Power and control cables enter a motor drive through its bottom wall. This part closes the opening after the power cores are connected, and keeps fingers and control wires off their screws.
- Datum: middle of the opening's rear edge, x across, h forward, d inwards from the wall's outer face; mm.
- Opening: 88 wide, open at the front, with a groove at each side, 3 deep, 2.6 wide at the front and 1.9 at the rear. A cover closes it at h 37.
- Power strip: eight screws at 8.25 pitch, centred at x −10 and d 25.6, with heads 6.4 wide; the cores enter at h 0 to 8.
- A control deck has its front face at h 18.1 and begins at d 35.
- Three groups of control wires enter in front of the deck, some of them unused.
- This part holds the control cables, and one may be pulled outwards with 60 N.
- Live parts inside; IP20; air at 40 °C.
- Make 30,000 a year.

Because the power cores are connected first, the plate has to pass over them. It slides in from the front, and one slot 64 wide and about 8 high straddles all eight cores, so none has to bend to its own hole.

A shelf, 2.5 thick at the plate and 2.0 at its inner edge, carries the deck's level out to the plate. It covers the power screws, and pairs of slots in it take cable ties. It meets the plate near half height, so a pull loads each side tongue evenly along its length. With the full 60 N on one tongue, at least 1.7 thick and 36.8 long, a lever of 1.8 gives 60 × 1.8 / 17.7 = 6 MPa.

Three knockouts of 20 × 8 stay closed until needed. Each hangs on two bridges 0.9 thick, which break when it is pushed in.

PC-ABS V0 insulates and is tough enough for the knockouts. The mould parts at the face of the tongues, and one slide forms the tie slots.

The model, in build123d:

```python
"""Cable plate. Slides in over the wired power terminals. Its shelf covers them, and carries the control wires, whose ties go in first.

The origin lies on the plate's inner face, at h 0.1 and d 2.9: y runs forward like h, but z runs outwards, against d.
Constants in _Y and _Z are places in the drive, counted from its middle and its back.
"""

from math import radians, tan
from build123d import *

HEIGHT = 184
WALL, RIB, DRAFT = 2.5, 1.6, 0.5
SLOPE = tan(radians(DRAFT))
LIP_H = 2
PLAY = 0.2
SHELL_Z = 128.5
DECK_Z, DECK_T, DECK_Y = 105.6, 2, (-57, 64)
ENTRY_W, ENTRY_Z, ENTRY_LAP, PLATE_T, TONGUE = 88, 89.5, 3, 2.7, 1.6
PLATE_Y, SHELF = PLATE_T + PLAY / 2 - HEIGHT / 2, DECK_Z + DECK_T - ENTRY_Z
WIRE_SLOT, KNOCKOUT_W, KNOCKOUT_PITCH, BRIDGE_T = 8, 20, 25, 0.9  # through a slot of 8 a finger can't reach live parts 20 behind it
TIE_SLOT, TIE_PITCH, TIE_INSET = (2, 3.2), 11, 4.5  # for cable ties 2.5 wide
STRIP_AT, STRIP_PITCH, STRIP_WAYS = (-10, -66), 8.25, 8


def pad(sketch, z0, z1, mode=Mode.ADD, draft=DRAFT, plane=Plane.XY):
    """Extrudes a sketch from z0 to z1 over a plane, narrowing by the draft."""
    start = Plane(plane.offset(z0).origin, z_dir=plane.z_dir * (z1 - z0))
    prisms = extrude(plane.offset(z0) * sketch, abs(z1 - z0), dir=start.z_dir, mode=Mode.PRIVATE).solids()
    add([p.draft(p.faces() - p.faces().filter_by(plane), start, draft) if draft else p for p in prisms], mode=mode)


def pocket(sketch, z0, z1, draft=DRAFT, plane=Plane.XY):
    return pad(sketch, z0, z1, Mode.SUBTRACT, draft, plane)


def rects(size, *places, r=0, grow=0):
    """Sketch of like rectangles."""
    w, h = (s + 2 * grow for s in size)
    with BuildSketch() as sketch, Locations(*places or [(0, 0)]):
        RectangleRounded(w, h, r + grow) if r else Rectangle(w, h)
    return sketch.sketch


def band(width, y0, y1, r=0):
    return rects((width, y1 - y0), (0, (y0 + y1) / 2), r=r)


TOP = Plane((0, 0, 0), x_dir=(1, 0, 0), z_dir=(0, 1, 0))  # looks at the shelf from the front: u = x, v = -z

high = SHELL_Z - ENTRY_Z - LIP_H - PLAY  # the terminal cover's lip keeps it in its grooves
knockouts = [(i * KNOCKOUT_PITCH, SHELF + 1 + WIRE_SLOT / 2) for i in (-1, 0, 1)]
with BuildPart() as part:
    with BuildSketch(Plane.YZ):  # the tongues taper with their grooves, and bear along their whole length
        Polygon((0, 0), (high, 0), (high, TONGUE + PLAY / 2 + high * SLOPE), (0, TONGUE + PLAY / 2), align=None)
    extrude(amount=ENTRY_W / 2 + ENTRY_LAP - 0.6, both=True)
    pad(band(ENTRY_W - 1.2, 0, high), TONGUE, PLATE_T)
    # One slot along the whole strip, so that each core runs straight to its screw
    pocket(rects((STRIP_WAYS * STRIP_PITCH - 2, 2 * WIRE_SLOT), (STRIP_AT[0], -PLAY / 2), r=2), 0, PLATE_T, 0)
    pocket(rects((KNOCKOUT_W, WIRE_SLOT), *knockouts, r=2.5) - rects((KNOCKOUT_W, WIRE_SLOT), *knockouts, r=2.5, grow=-1.2), 0, PLATE_T, 0)
    pad(rects((RIB, 2), *[(x + i * KNOCKOUT_W / 4, y + WIRE_SLOT / 2 - 0.6) for x, y in knockouts for i in (-1, 1)]), PLATE_T, PLATE_T - BRIDGE_T, draft=0)
    pad(band(ENTRY_W - 1.6, SHELF - WALL, SHELF), 0, PLATE_Y - DECK_Y[0] + 1)
    ties = [(x + i * TIE_PITCH / 2, TIE_INSET) for x, _ in knockouts for i in (-1, 1)]
    pocket(rects(TIE_SLOT, *ties, r=0.5), SHELF - WALL, SHELF, 0, TOP)

result = part.part
```
